Design the board that is both chassis and main circuit of a small robot car; 20,000 a year. Datum: middle of the axle, y to the tail.

- Gearmotors 18.8 wide lie against its underside at x = ±38, y −11.3 to 26.3. Plates 10 x 1.52 on both sides of each rise through the board at y = 20.5, hang on its top by their ears, 13 across the pair, and must hold the drive square. Their upper M3 nuts, inboard, reach 0.3 to 0.7 above the underside.
- Tyres, 66 across, start at x = ±50.7, axle 11.25 below the board.
- M2.5 posts: (−26, 6), (−24.8, 54.3), (26, 11.1), (26, 39.1). M3: (±15, 68), (±15, 92), (±9, 80). M2: (0, −66.7).
- A 9.8 x 7.5 cell plug passes down near (−41, 80).
- It also carries motor driver, switch, trimmers, corner sensors, floor sensors and add-on modules.

Stay within 140 wide, y −73 to 110. A hand presses 30 N between the gearmotors.

Chassis and circuit in one piece means FR4, etched, drilled and routed, 1.6 thick. Pressed with 30 N across the 57 mm between gearboxes, a 25 mm strip sees about 40 MPa, far below the laminate's strength.

The outline is 124 wide with a round nose of radius 75. Wheel cut-outs reach in to x = 48.6, 2.1 from the tyre, and are 68 long where the tyre at board height is 62.

The drives are held square by tongues 18.9 wide between the plate notches, 0.1 more than the gearbox, so the upper bolt pinches them. Notches are 10.15 long for the 10 mm plates. A router leaves round corners, so those beside the tongue are relieved with 1.2 circles for the plates' square edges. Each inboard notch opens into an 11 x 12.4 window for nut and spanner.

The cell plug gets a 9.5 x 12 slot. Lead holes follow each soldered part's own pattern. A 7 mm wire hole and two M3 holes at the tail serve added modules.

CAD program (CadQuery, mm):

```python
"""Deck."""

import math

import cadquery as cq

SIDES = (-1, 1)  # right, left
DRIVE_X = 38
CASE_T = 18.8
BOLT_X = -20.5
PLATE_T = 1.52
PLATE_W = 10
BOARD_T = 1.6
DECK_W, NOSE_Y, NOSE_R = 124, -72, 75
TAIL_Y, TAIL_R = 100, 18
ARCH_X, ARCH_L = 48.6, 68  # cut-outs for the wheels
ROUTER_R = 0.5
TONGUE_PINCH = 0.1
NOTCH_DEPTH, NOTCH_PLAY, NOTCH_RELIEF = 3.7, 0.15, 1.2  # the corners are relieved for the plates' square edges
NUT_WINDOW_W, NUT_WINDOW_L, NUT_WINDOW_GAP = 11, 12.4, 0.2  # for the upper nut and its spanner
LEAD_SLOT_AT, LEAD_SLOT_L, LEAD_SLOT_W, LEAD_SLOT_R = (-41, 80), 12, 9.5, 2  # the cells' plug passes through it
WIRE_HOLE_Y, WIRE_HOLE_D = 59, 7  # for the leads of added modules
TAIL_HOLES = [(side * 47, 93) for side in SIDES]  # for added modules
HOLE_M2, HOLE_M25, HOLE_M3 = 2.2, 2.7, 3.2
TONGUE_W, NOTCH_L = CASE_T + TONGUE_PINCH, PLATE_W + NOTCH_PLAY
NUT_WINDOW_X = DRIVE_X - TONGUE_W / 2 - PLATE_T - NUT_WINDOW_GAP - NUT_WINDOW_W / 2
PITCH = 2.54
PIN_HOLE = 1
XH_PITCH = 2.5
MOTOR_WAYS, SUPPLY_WAYS = 2, 3  # the cells' plug has an empty middle way, and is too wide for a motor's socket
LEAD_HOLE = 0.9
DIP_HOLE = 0.8
GREEN_LAMPS = [(x, -58) for x in (-23, -11.5, 11.5, 23)]
POWER_LAMP = (-56.5, 88)
EMITTERS = [(side * 52, -37) for side in SIDES]
RECEIVERS = [(side * 45, -38) for side in SIDES]
TRIMMER_PITCH = 5
TRIMMERS = [(-44, -29), (-31, -52.5), (31, -52.5), (44, -29)]
LINE_SENSORS = [(side * 11, -66) for side in SIDES]
DRIVER_AT = (-15.5, -44.5)
DIP_ROWS = 7.62
DIP_WAYS = 8
DRIVER_HEADER, SENSOR_HEADER = (-16, -31.5), (31.5, -32)
SPARE_HEADERS = [(-34 + side * PITCH / 2, -35.5) for side in SIDES]
AUX_HEADER, NOSE_SOCKET = (-1.5, -30), (0, -46.5)
SWITCH_AT = (-56.5, 76)
MOTOR_SOCKETS = [(side * 44, 68) for side in SIDES]
SUPPLY_SOCKET = (-26, 94)
UNO_AT = (-40, 3.5)  # the front left post clears the motor plate's ear, however its corners stand
UNO_HOLES = [(13.97, 2.54), (15.24, 50.8), (66.04, 7.62), (66.04, 35.56)]
UNO_POSTS = [(UNO_AT[0] + x, UNO_AT[1] + y) for x, y in UNO_HOLES]
PAN_Y = -47.5
SERVO_L = 22.8
SERVO_AXIS = 6.1
EAR_PITCH = 27.8
SERVO_MID = SERVO_AXIS - SERVO_L / 2
POST_Y = PAN_Y + SERVO_MID - EAR_PITCH / 2
CASTER_Y = 80
CASTER_HOLES = (30, 24)
HOLDER_SCREW_PITCH = 18
CASTER_POSTS = [(a * CASTER_HOLES[0] / 2, CASTER_Y + b * CASTER_HOLES[1] / 2) for a in SIDES for b in SIDES]
HOLDER_SCREWS = [(side * HOLDER_SCREW_PITCH / 2, CASTER_Y) for side in SIDES]


def row(ways, pitch=PITCH):
    return [((k - (ways - 1) / 2) * pitch, 0) for k in range(ways)]


TRIMMER_LEADS = [(-TRIMMER_PITCH / 2, TRIMMER_PITCH / 2), (0, -TRIMMER_PITCH / 2), (TRIMMER_PITCH / 2, TRIMMER_PITCH / 2)]
SENSOR_LEADS = [(a * PITCH * 0.7, b * PITCH / 2) for a in SIDES for b in SIDES]
DIP_LEADS = [(side * DIP_ROWS / 2, side * y) for side in SIDES for y, _ in row(DIP_WAYS)]
SWITCH_LEADS = [(side * PITCH * 0.7, y) for side in SIDES for y, _ in row(3)]


def seat(at, turn=0, under=False):
    """Where a soldered part sits on a board whose underside is z = 0."""
    return (
        cq.Location((*at, 0 if under else BOARD_T))
        * cq.Location((0, 0, 0), (0, 0, 1), turn)
        * cq.Location((0, 0, 0), (0, 1, 0), 180 if under else 0)
    )


DECK_PARTS = {
    **{f"D{k + 1}": (seat(at), row(2), LEAD_HOLE) for k, at in enumerate([*GREEN_LAMPS, POWER_LAMP, *EMITTERS])},
    **{f"Q{k + 1}": (seat(at), row(2), LEAD_HOLE) for k, at in enumerate(RECEIVERS)},
    **{f"RV{k + 1}": (seat(at), TRIMMER_LEADS, PIN_HOLE) for k, at in enumerate(TRIMMERS)},
    **{f"U{k + 4}": (seat(at, under=True), SENSOR_LEADS, DIP_HOLE) for k, at in enumerate(LINE_SENSORS)},
    "U1": (seat(DRIVER_AT), DIP_LEADS, DIP_HOLE),
    "SW1": (seat(SWITCH_AT), SWITCH_LEADS, PIN_HOLE),
    "J1": (seat(SUPPLY_SOCKET, -90, True), row(SUPPLY_WAYS, XH_PITCH), PIN_HOLE),
    **{f"J{k + 2}": (seat(at, -90 * side, True), row(MOTOR_WAYS, XH_PITCH), PIN_HOLE) for k, (side, at) in enumerate(zip(SIDES, MOTOR_SOCKETS))},
    "J4": (seat(DRIVER_HEADER), row(6), PIN_HOLE),
    "J5": (seat(SENSOR_HEADER), row(6), PIN_HOLE),
    "J6": (seat(AUX_HEADER), row(2), PIN_HOLE),
    "J7": (seat(NOSE_SOCKET), row(4), PIN_HOLE),
    **{f"J{k + 8}": (seat(at, 90), row(4), PIN_HOLE) for k, at in enumerate(SPARE_HEADERS)},
}
DECK_SCREWS = {HOLE_M2: [(0, POST_Y)], HOLE_M25: UNO_POSTS, HOLE_M3: CASTER_POSTS + HOLDER_SCREWS + TAIL_HOLES}


def leads_of(part):
    place, leads, _ = part
    return [(place * cq.Location((x, y, 0))).toTuple()[0][:2] for x, y in leads]


def drill_pattern(parts, screws):
    holes = cq.Workplane("XY")
    for d, places in [*((part[2], leads_of(part)) for part in parts.values()), *screws.items()]:
        holes = holes.pushPoints(places).circle(d / 2)
    return holes.extrude(BOARD_T)


def window(x, y, width, length, radius):
    return (
        cq.Workplane("XY", origin=(x, y, 0))
        .box(width, length, BOARD_T, centered=(True, True, False))
        .edges("|Z")
        .fillet(radius)
    )


def notch(side, end):
    """A notch at one end of a tongue, with its two inner corners relieved."""
    edge = end * TONGUE_W / 2
    back = edge + end * NOTCH_DEPTH
    relief = edge - end * NOTCH_RELIEF / 2
    y = NOTCH_L / 2
    return (
        cq.Workplane("XY", origin=(side * DRIVE_X, -BOLT_X, 0))
        .moveTo(back, -y)
        .lineTo(edge, -y)
        .threePointArc((relief, -y + NOTCH_RELIEF / 2), (edge, -y + NOTCH_RELIEF))
        .lineTo(edge, y - NOTCH_RELIEF)
        .threePointArc((relief, y - NOTCH_RELIEF / 2), (edge, y))
        .lineTo(back, y)
        .close()
        .extrude(BOARD_T)
    )


def deck_blank():
    shoulder_y = NOSE_Y + NOSE_R - math.sqrt(NOSE_R**2 - (DECK_W / 2) ** 2)
    blank = (
        cq.Workplane("XY")
        .moveTo(-DECK_W / 2, shoulder_y)
        .threePointArc((0, NOSE_Y), (DECK_W / 2, shoulder_y))
        .lineTo(DECK_W / 2, TAIL_Y)
        .lineTo(-DECK_W / 2, TAIL_Y)
        .close()
        .extrude(BOARD_T)
        .edges("|Z and >Y")
        .fillet(TAIL_R)
    )
    for side in SIDES:
        blank = blank.cut(window(side * (ARCH_X + DECK_W / 2), 0, DECK_W, ARCH_L, 2 * ROUTER_R))
        blank = blank.cut(window(side * NUT_WINDOW_X, -BOLT_X, NUT_WINDOW_W, NUT_WINDOW_L, ROUTER_R))
        for end in SIDES:  # notches for the two plates
            blank = blank.cut(notch(side, end))
    blank = blank.cut(window(*LEAD_SLOT_AT, LEAD_SLOT_W, LEAD_SLOT_L, LEAD_SLOT_R))
    return blank.cut(cq.Workplane("XY", origin=(0, WIRE_HOLE_Y, 0)).circle(WIRE_HOLE_D / 2).extrude(BOARD_T))


holes = drill_pattern(DECK_PARTS, DECK_SCREWS)
board = deck_blank().cut(holes)

result = board
```
